- Holds a robot's wheel hub on its axle: one M8 button-head screw pulls through it into the axle.
- Datum: the hub's outer end face.
- Hub: bore Ø20 mm, outside Ø49.9 mm.
- Axle: its end lies 3 mm inside the datum and must not be touched, or the hub stays loose.
- Wheel rim: its Ø50 bore has to pass over this piece, so that a wheel comes off with the screw left tight.
- Screw preload: up to 10 kN.
- Room: 6 mm outward to the rim's edge. The tyre's side stands 8 mm further out.
- Mud, water and kerbs.
- 100 a year.

The rim decides the diameter: at 49 mm the cap has 0.5 mm to spare all round in the Ø50 bore. That only works if it sits true, so a spigot of Ø19.8 centres it in the hub. The spigot is 2 mm long and ends 1 mm short of the axle, so the screw's whole pull goes into the hub.

The disc is 4 mm thick. At the edge of the hub's bore, 10 kN shears a ring of π × 20 × 4 mm at 40 MPa, well within 6061. Its face stays 2 mm inside the rim's edge. The screw's head does not: 4.4 mm high, it stands 2.4 mm past that edge. The tyre's side lies another 5.6 mm out and keeps a kerb off it. A 1.5 mm chamfer round the disc leads the rim on.

It is a few minutes' turning from bar, with a Ø9 hole for the screw, and then powder coated on the outside only. The spigot, the side that lies on the hub and a Ø15 ring under the screw's head are masked: so short a screw stretches only about 0.02 mm at 10 kN, and a coat that creeps there would slacken it.

The part in CadQuery (millimetres):

```python
"""Hub cap. z runs outward along the axle from the middle of the robot's hull; the hub's outer end face lies at z = 226."""

import cadquery as cq

RIM_OUT = 232
HUB_PILOT_D = 50
AXLE_D = 20
HUB_END, HUB_CAP_D, HUB_CAP_SPIGOT = 226, HUB_PILOT_D - 1, 2  # the spigot centres the cap in the hub, so that the rim passes over it

CLEAR = {2: 2.4, 3: 3.4, 4: 4.5, 5: 5.5, 6: 6.6, 8: 9}


def make_hub_cap():
    r, s, tip = HUB_CAP_D / 2, AXLE_D / 2 - 0.1, HUB_END - HUB_CAP_SPIGOT
    spigot = (
        cq.Workplane("XY", origin=(0, 0, tip))
        .circle(s)
        .extrude(HUB_CAP_SPIGOT)
        .faces("<Z")
        .edges()
        .chamfer(0.4)
    )
    return (
        cq.Workplane("XY", origin=(0, 0, HUB_END))
        .circle(r)
        .extrude(RIM_OUT - 2 - HUB_END)
        .faces(">Z")
        .edges()
        .chamfer(1.5)
        .union(spigot)
        .faces(">Z")
        .workplane(origin=(0, 0, 0))
        .hole(CLEAR[8])
    )


result = make_hub_cap()
```
